A small infrared sensor has to watch the floor for stair edges from a flat panel on an indoor robot. Design the mount that aims it: the sensor's axis must lean 30 degrees from the panel's normal.

Datum is the panel's face, midway between two 5.2 mm holes that are 24 mm apart on the x axis. The panel is at least 4 mm thick, and nothing may stick out behind it. The sensor leans toward -y. On the +y side a cable bush begins 20 mm from the x axis.

The sensor body is 28 x 13 x 14 mm and weighs 5 g. Its two ears are 2 mm thick, with M3 clearance holes 37 mm apart along x. It must be replaceable with a screwdriver. Floors get mopped, so expect damp. Each robot has four; we need 20 a year.

Twenty small wedges a year suit nylon powder printing in black PA12, which shrugs off damp and needs no tool.

The base is 52 x 16 mm, long enough for the ears and well short of the cable bush. The top slopes at 30 degrees and is 11 mm high in the middle, so the block runs from 6.4 to 15.6 mm.

Two pegs of 4.8 mm place it and set it square. They also fit with the wedge turned by 180 degrees, and the sensor would then miss the stair edge: bond it with its thick side toward the cable bush. The 0.4 mm of play in their holes takes up the scatter of printed pegs. They are 3.5 mm long and stay inside a 4 mm panel. The flat base is bonded, so the pegs carry no load.

Two 4 mm holes, 37 mm apart and square to the slope, take heat-set M3 inserts. They are 7.5 mm deep and end inside the block. The sensor can then be changed without wearing a thread in the nylon.

CAD program (CadQuery, mm):

```python
"""Sensor wedge."""

import math
import cadquery as cq

FLOOR_SENSOR_SCREWS = 37
WEDGE, WEDGE_ANGLE, WEDGE_PEGS, PEG_D, PEG_L = (52, 16, 11), 30, 24, 4.8, 3.5
LEAD_IN = 0.5

length, width, height = WEDGE
rise = width / 2 * math.tan(math.radians(WEDGE_ANGLE))

wedge = (
    cq.Workplane("YZ")
    .polyline([(-width / 2, 0), (width / 2, 0), (width / 2, height + rise), (-width / 2, height - rise)])
    .close()
    .extrude(length / 2, both=True)
)

pegs = (
    cq.Workplane("XY")
    .rarray(WEDGE_PEGS, 1, 2, 1)
    .circle(PEG_D / 2)
    .extrude(-PEG_L)
    .faces("<Z")
    .edges()
    .chamfer(LEAD_IN)
)

# for heat-set inserts M3
bores = (
    cq.Workplane("XY", origin=(0, 0, height))
    .transformed(rotate=(WEDGE_ANGLE, 0, 0))
    .rarray(FLOOR_SENSOR_SCREWS, 1, 2, 1)
    .circle(4 / 2)
    .extrude(-7.5)
)

result = wedge.union(pegs).cut(bores)
```
